Inner frame of a plug-in surge cartridge: it holds a varistor and the switch that disconnects it.

- Datum: x across and y along from the middle, z up from the foot, mm.
- Fits a cover that is 15.4 × 42.6 and 42.8 high inside, which is welded to the foot and also supports the pivot's far end.
- Varistor 34 × 34 × 5.4 on the −x side, centred on y 0, z 19.5, its corners rounded to 4; its 4 mm square tabs pass to the +x side at y 4, z 33 and y 14, z 7.5.
- Two contact blades, 1 thick and 8 wide, centred on x 0 at y ±15, leave through the foot. Each has a 2.1 hole at z 2.3.
- A lever with a 3.45 bore turns about x at y 6, z 5. A spring, 5.6 outside, stands between y 18 and the lever at x 2.9, z 19 and pushes with 17 N.
- The lever carries a copper link, which lies at y −7 to 4.5, z 30 to 36 while it is soldered to the upper tab.
- Solder at the upper tab melts at 138 °C; the lever then swings 28° toward −y. At least 14 of creepage must remain at 1,000 V.
- A contrasting surface must then show at y 16.5 from above; until then the lever's flag covers it, from z 38.8 up.
- 6,000 a year; flame-retardant.

One upright wall, 1.2 mm thick, divides the cartridge: 6 mm behind it for the varistor and about 8 mm in front for the lever. All features stand off its two faces, so the mould opens across the wall and needs no slides.

The solder must let go before the plastic does. Glass-filled PBT stays stiff to about 200 °C, well above 138 °C.

A 3.2 mm pin moulded on the wall is the lever's pivot. The spring acts 14 mm above it and the solder 28 mm above it, so the joint holds 17 × 14 / 28 = 8.5 N and the pin the other 8.5 N. Two lips at y 18 seat the spring.

Two slots, 1.6 mm wide, cut the surface path between the upper tab and the place where the opened link stops. The one nearer the tab is 12 mm long. Were the other no longer, they would miss the 14 mm by 0.5: the way round their upper ends would be 4.4 + 4.4 + 4.7 = 13.5 mm. So the slot farther from the tab reaches 1.5 mm higher and is 13.5 mm long; the path is 4.2 + 4.7 + 5.7 = 14.6 mm. Pegs of 2 mm pass through the blades and are headed over by heat. A ledge at z 37.5 shows the chassis's red once the flag has gone. It is 0.8 mm thick and clears the varistor's upper corner at y 13.5 by 0.2 mm; at the wall's 1.2 mm it would bite about 0.2 mm into it. The 0.4 mm radius of the foot's root would bite as deep under the thin ledge, so the ledge's root is sharp, which will do, as it carries no load.

CAD program (build123d, mm):

```python
"""Cartridge chassis. A wall with the varistor behind it and the disconnector before it. Its red ledge shows once the flag has gone.

Glass-filled PBT stays stiff to 200 C, well past the heat at which the link's solder lets go."""

import math
from build123d import *

MODULE = 18
DRAFT = 0.5
NOSE_H = 45
ROOT = 0.4
PLAY = 0.25
STRAP_PEG = 2
STAKE_HEAD = (3.2, 1.2)
BLADE = (1, 8, 8)
BLADE_Y = 15
CARTRIDGE_W = MODULE - 0.2
CARTRIDGE_WALL = 1.2
FLAG = (10.5, 4.5)
FLAG_Y = 16.5
CHASSIS_TOP = 37.5
LEDGE_T = 0.8  # clears the varistor's corner by 0.2
VARISTOR_TAB = 4
TAB_Z = 33
FUSED_TAB_Y = 4
PLAIN_TAB = (14, 7.5)
BLADE_PEG_Z = 2.3
CREEPAGE_SLOT_W, CREEPAGE_SLOT_FROM, CREEPAGE_SLOTS = 1.6, 20, {15: 12, 23: 13.5}  # angle and length; with these, the open link has 10 of air and 14.6 of creepage to its tab
INDICATOR_PIVOT = (6, 5)
INDICATOR_PIN = 3.2
TRIP_SPRING = (0.7, 5.6, 12)
TRIP_SPRING_Z = 19
ON = (Align.CENTER, Align.CENTER, Align.MIN)


def flipped(points):
    """The mirror image of a line of points."""
    return [(-x, y) for x, y in reversed(points)]


def both_sides(points):
    """A line of points on the right, carried on by its mirror image."""
    return [*points, *flipped(points)]


def span(x0, x1, y0, y1):
    """The corners of a rectangle between two pairs of limits."""
    (x0, x1), (y0, y1) = sorted((x0, x1)), sorted((y0, y1))
    return [(x0, y0), (x1, y0), (x1, y1), (x0, y1)]


def turned(point, angle, about=(0, 0)):
    """A point (y, z), given from a pivot, after a turn about that pivot."""
    (y, z), turn = point, math.radians(angle)
    return about[0] + y * math.cos(turn) - z * math.sin(turn), about[1] + y * math.sin(turn) + z * math.cos(turn)


def drafted(outline, depth, plane=Plane.YZ, angle=DRAFT):
    """A prism on an outline in the plane, with the mould's draft."""
    with BuildPart() as prism:
        with BuildSketch(plane):
            Polygon(*outline, align=None)
        extrude(amount=depth, dir=plane.z_dir)
        draft(prism.faces().filter_by(Axis(plane.location), reverse=True), neutral_plane=plane, angle=angle)
    return prism.part


def roots(part, axis, level):
    """The inside corners where ribs and bosses stand on the wall that lies at this level."""
    return part.edges().filter_by_position(axis, level - 0.01, level + 0.01).filter_by(lambda e: e.is_interior)


def drafted_pin(d, length):
    """A pin from its root at the origin along +x, with the mould's draft."""
    with BuildPart(Plane.YZ) as pin:
        Cone(d / 2, d / 2 - length * math.tan(math.radians(DRAFT)), length, align=ON)
    return pin.part


def staked_peg(grip, staked):
    """A peg through a sheet of thickness grip, as moulded or with the head that heat forms from it."""
    head, high = STAKE_HEAD
    with BuildPart() as peg:
        Cylinder(STRAP_PEG / 2, grip + (high if staked else high * (head / STRAP_PEG) ** 2), align=ON)
        if staked:
            with Locations((0, 0, grip)):
                Cylinder(head / 2, high, align=ON)
    return peg.part


staked = True  # drawn with the blades fitted and the pegs headed; for the mould set False, which leaves straight pegs 4.1 long

wall, front = CARTRIDGE_WALL, -BLADE[0] / 2
half, end, top = CARTRIDGE_W / 2 - wall, NOSE_H / 2 - wall, CHASSIS_TOP
face, back = Plane.YZ.offset(front), Plane.ZY.offset(-front)
foot, ledge = span(-end, end, 0, wall), span(FLAG_Y - 3, FLAG_Y + 3, top - LEDGE_T, top)
lip = (TRIP_SPRING[1] + PLAY) / 2
seat = both_sides([(lip, 0), (lip, -2), (lip + wall, -2), (lip + wall, wall)])
with BuildPart() as chassis:
    for outline, depth in ((span(0.5 - end, end - 0.5, 0, top), wall), (foot, half + front), (ledge, FLAG[0] / 2)):
        add(drafted([(z, y) for y, z in outline], depth, back))
    slot = (BLADE[1] + PLAY) / 2
    for reach in ((-end, -BLADE_Y - slot), (slot - BLADE_Y, BLADE_Y - slot), (BLADE_Y + slot, end)):
        add(drafted(span(*reach, 0, wall), half - front, face))
    add(drafted([(INDICATOR_PIVOT[0] + TRIP_SPRING[2] + y, TRIP_SPRING_Z - z) for z, y in seat], 6, face))  # the spring sits between two lips
    chamfer(chassis.edges().filter_by(lambda e: abs(e.center().X) > half - 0.01 and abs(e.center().Y) > end - ROOT), ROOT)
    fillet(roots(chassis.part, Axis.X, front - wall).filter_by(lambda e: e.center().Z < top / 2), ROOT)  # the ledge's root stays sharp, clear of the varistor
    with Locations((front, *INDICATOR_PIVOT)):
        add(drafted_pin(INDICATOR_PIN, half - front - 0.15))
    with Locations(*[(front, s * BLADE_Y, BLADE_PEG_Z) for s in (-1, 1)]):
        add(staked_peg(BLADE[0], staked), rotation=(0, 90, 0))
    with BuildSketch(face):
        with Locations((FUSED_TAB_Y, TAB_Z), PLAIN_TAB):
            Rectangle(VARISTOR_TAB + 1, VARISTOR_TAB + 1)
        for angle, long in CREEPAGE_SLOTS.items():
            with Locations(turned((0, CREEPAGE_SLOT_FROM + long / 2), angle, INDICATOR_PIVOT)):
                SlotOverall(long, CREEPAGE_SLOT_W, rotation=90 + angle)
    extrude(amount=-wall, mode=Mode.SUBTRACT)

result = chassis.part
```
